Charging socket and power switch of a robot vacuum cleaner sit in its round rear wall, which has a radius of 135.5 mm and brushes past furniture as the machine turns. The panel that holds them drops into the chassis from above before the top shell closes over it: the opening is 21 high and 28.3 wide at the bottom, widens upward by 3 degrees a side, and has grooves behind it, 35.6 apart and 1.8 wide, that start at radius 129.2. The wall is bevelled underneath: its radius falls from 135.5, 2 mm above the bottom of the opening, to 133.3 level with it. Seen from outside and measured from the middle, a rocker for a 9 x 13 cut-out, standing 3.8 proud, is 6 to the left; a jack for a 5.5 mm barrel plug, its body 9 wide and 4.5 high above its axis, is 6 to the right and 2.2 up, on a board of its own. Plugs get pulled sideways. Annual need is 60,000.

A switch flush with the wall would be knocked whenever the machine turns beside a table leg. The panel is therefore a pocket. Its floor lies about 4.4 mm inside the rim, so the rocker stays just below the surface, and the rim follows the round wall. Underneath, where the wall is bevelled, a plain round rim would stand out about 1.9 mm, a ledge on which cables and carpet fringes can catch. The rim's lower edge therefore has a bevel of its own, 1.2 mm high and 2.1 mm deep, which starts about 0.2 mm inside the wall; an even chamfer of 1.2 mm would still leave a step of 0.7 mm. Further up, the rim stands out from the wall's bevel by about 0.5 mm at most. That leaves 0.4 mm of its thickness uncut, where the wall's own slope would bring it to a knife edge.

The grooves do the fastening. A flange, 34.4 x 21 x 1.6 mm, slides into them, and the top shell can keep it down. The pocket's sides lean by the same 3 degrees as the opening, so the panel drops in loosely and closes the gap only at the end.

ABS is stiff enough at 1.6 mm, and that thickness suits the rocker's snap wings. The jack's hole is 7 mm, so the plug passes without touching. Behind it a hood with 1.2 mm walls fits over the jack's top and sides, with 0.15 mm to spare. It takes the sideways pull that would otherwise work on the solder joints.

The part moulds without slides, and the groove hides the gate's mark on the flange.

The part in build123d (millimetres):

```python
"""Power panel."""

import math
from functools import cache
from build123d import *

THIN = 1.6
RIB = 1.2
DRAFT = 1
SHUT_DRAFT = 3
RIB_R = 0.6
BODY_R = 135.7
BOARD_T = 1.6
PORT_R = 129.3
PORT = (28, 21)
PORT_Z = 25.5
PORT_FLANGE = 34.4
ROCKER_X, ROCKER_HOLE = 6, (9, 13)
JACK = (9, 14, 11)
JACK_X = -6
JACK_Z = 6.5
POWER_Z = 19.6
CUT = Mode.SUBTRACT
KEEP = Mode.INTERSECT
UP = (Align.CENTER, Align.CENTER, Align.MIN)


def lean(height, draft=DRAFT):
    return abs(height) * math.tan(math.radians(draft))


def peg(d, root, tip, draft=DRAFT, mode=Mode.ADD):
    """A round boss or cored hole, d across at its tip and wider by the draft at its root."""
    with Locations(Pos(0, 0, root) * Rot(0 if tip > root else 180, 0, 0)):
        if draft:
            Cone(d / 2 + lean(tip - root, draft), d / 2, abs(tip - root), align=UP, mode=mode)
        else:
            Cylinder(d / 2, abs(tip - root), align=UP, mode=mode)


def bore(d, z0, z1):
    peg(d, z0, z1, 0, CUT)


def tapered(sketch, root, tip, draft=DRAFT):
    """A sketch at the height root, drawn out to tip and narrowing by the draft."""
    solid = Solid.extrude(sketch.face(), (0, 0, abs(tip - root)))
    if draft:
        solid = solid.draft(solid.faces().sort_by(Axis.Z)[1:-1], Plane.XY, draft)
    return Pos(0, 0, root) * (solid if tip > root else solid.mirror(Plane.XY))


def oblong(w, l, r, grow=0):
    with BuildSketch() as plan:
        if r:
            RectangleRounded(w + 2 * grow, l + 2 * grow, r + grow)
        else:
            Rectangle(w + 2 * grow, l + 2 * grow)
    return plan.sketch


def pad(w, l, r, root, tip, draft=DRAFT, mode=Mode.ADD):
    """A block, rib or pocket, w by l with corners r at its tip and wider by the draft at its root."""
    add(tapered(oblong(w, l, r, lean(tip - root, draft)), root, tip, draft), mode=mode)


def level(body, z):
    """The edges that lie at the height z."""
    return [edge for edge in body.edges() if all(abs((edge @ t).Z - z) < 0.001 for t in (0, 0.3, 1))]


def rounded(solid, z, r):
    """The solid with its edges at the height z rounded."""
    return solid.fillet(r, level(solid, z))


def port_plan(inset, r):
    """The gap in the rear wall, seen from outside and made smaller by inset."""
    with BuildSketch() as plan:
        Trapezoid(PORT[0] + 2 * (lean(PORT[1], SHUT_DRAFT) - inset), PORT[1] - 2 * inset, 90 - SHUT_DRAFT, rotation=180)
        fillet(plan.vertices(), r)
    return plan.sketch


@cache
def make_power_panel():
    """The pocket in the rear wall. The origin is the middle of the flange's back, at radius 129.3; z points outward and y up."""
    with BuildPart() as panel:
        pad(PORT_FLANGE, PORT[1], 0, 0, THIN, 0)
        add(tapered(port_plan(0.05, 0.5), 1, 7))
        with Locations((0, 0, -PORT_R)):
            Cylinder(BODY_R - 0.4, 30, rotation=(90, 0, 0), mode=KEEP)
            Cone(BODY_R + 41, BODY_R - 10.4, 30, rotation=(90, 0, 0), mode=KEEP)  # takes the lower edge back to the wall's bevel
        add(rounded(tapered(port_plan(1.7, 1), 8, THIN), THIN, RIB_R), mode=CUT)
        with Locations((-ROCKER_X, 0)):
            pad(*ROCKER_HOLE, 0, -1, 3, 0, CUT)
        with Locations((-JACK_X, POWER_Z + BOARD_T + JACK_Z - PORT_Z)):
            bore(7, -1, 3)  # passes the 5.5 x 2.1 barrel plug

        # A hood that steadies the jack against the plug
        with BuildPart(), Locations((-JACK_X, POWER_Z + BOARD_T + JACK[2] + 0.15 - PORT_Z)):
            with Locations((0, RIB - 4.5)):
                pad(JACK[0] + 0.3 + 2 * RIB, 9, 0, 0.5, -3)
            with Locations((0, -5)):
                pad(JACK[0] + 0.3, 10, 0, -4, 1, mode=CUT)
    return panel.part


result = make_power_panel()
```
